The lower body of an underwater vehicle is a cylinder 340 mm across. Close its aft end with a smooth, light cover.

- It seats on a ring 335.8 mm in diameter and 20 mm wide, with four M5 threads spaced 90° apart, 10 mm from its forward end.
- Its outside must run on from the 340 mm skin without a step.
- Side panels fit round it with 1 mm of air, so it must not grow wider than the skin.
- Room aft of the skin's end: 300 mm.
- It floods freely and holds a block of foam, so there is no pressure on it. It meets knocks from the quay and lies in sea water.

Yearly need: 12.

A round, thin, hollow shape in small numbers is spinning work: one former, no press tool. Half-hard 1050-H14 aluminium, annealed between passes, flows over it at 2 mm, and yellow paint protects it.

The cover is 270 mm long. A straight rim, about 22 mm wide and 336 mm inside, slips over the 20 mm seat with 0.1 mm of air all round and lies flush with the skin. Paint would fill that air, so the rim stays bare inside; and as spinning scatters by some tenths, the spinner sizes the rim until it slips over a 335.8 mm gauge disc. Four 5.5 mm holes, 10 mm from its edge, meet the threads.

From the rim the wall narrows only from 170 to 165 mm radius, so most of the length stays useful for foam. The end is flat, with a 36 mm corner radius that the metal can follow without tearing and that has no sharp edge to dent on a quay. A 20 mm hole in the middle of the end lets water through.

The model, in CadQuery:

```python
"""Lower tail."""

import cadquery as cq

CLEARANCE = {5: 5.5}
SLEEVE_R = 170
TAIL_L, TAIL_WALL, TAIL_RIM, TAIL_CORNER = 270, 2, 24, 36
DRAIN_R = 10
TAIL_END_R = {SLEEVE_R: 165}
TAIL_SCREW_ANGLES = (45, 135, 225, 315)
FORMER_W = 40


def tail_room(r, inset):
    """Turned tail cone, from its flat end to its rim."""
    end = (TAIL_END_R[r] - inset, inset)
    rim = (r - inset, TAIL_L - TAIL_RIM)
    profile = (
        cq.Sketch()
        .polygon([(DRAIN_R, inset), end, rim, (r - inset, TAIL_L), (DRAIN_R, TAIL_L), (DRAIN_R, inset)])
        .vertices(cq.selectors.NearestToPointSelector((*end, 0)))
        .fillet(TAIL_CORNER - inset)
        .reset()
        .vertices(cq.selectors.NearestToPointSelector((*rim, 0)))
        .fillet(200)
        .reset()
    )
    return cq.Workplane("XZ").placeSketch(profile).revolve(360, (0, 0, 0), (0, 1, 0))


r = SLEEVE_R

cone = tail_room(r, 0).cut(tail_room(r, TAIL_WALL))

screw_hole = (
    cq.Workplane("YZ", origin=(0, 0, TAIL_L - FORMER_W / 4))
    .circle(CLEARANCE[5] / 2)
    .extrude(r + 1)
)
for a in TAIL_SCREW_ANGLES:
    cone = cone.cut(screw_hole.rotate((0, 0, 0), (0, 0, 1), a))

result = cone
```
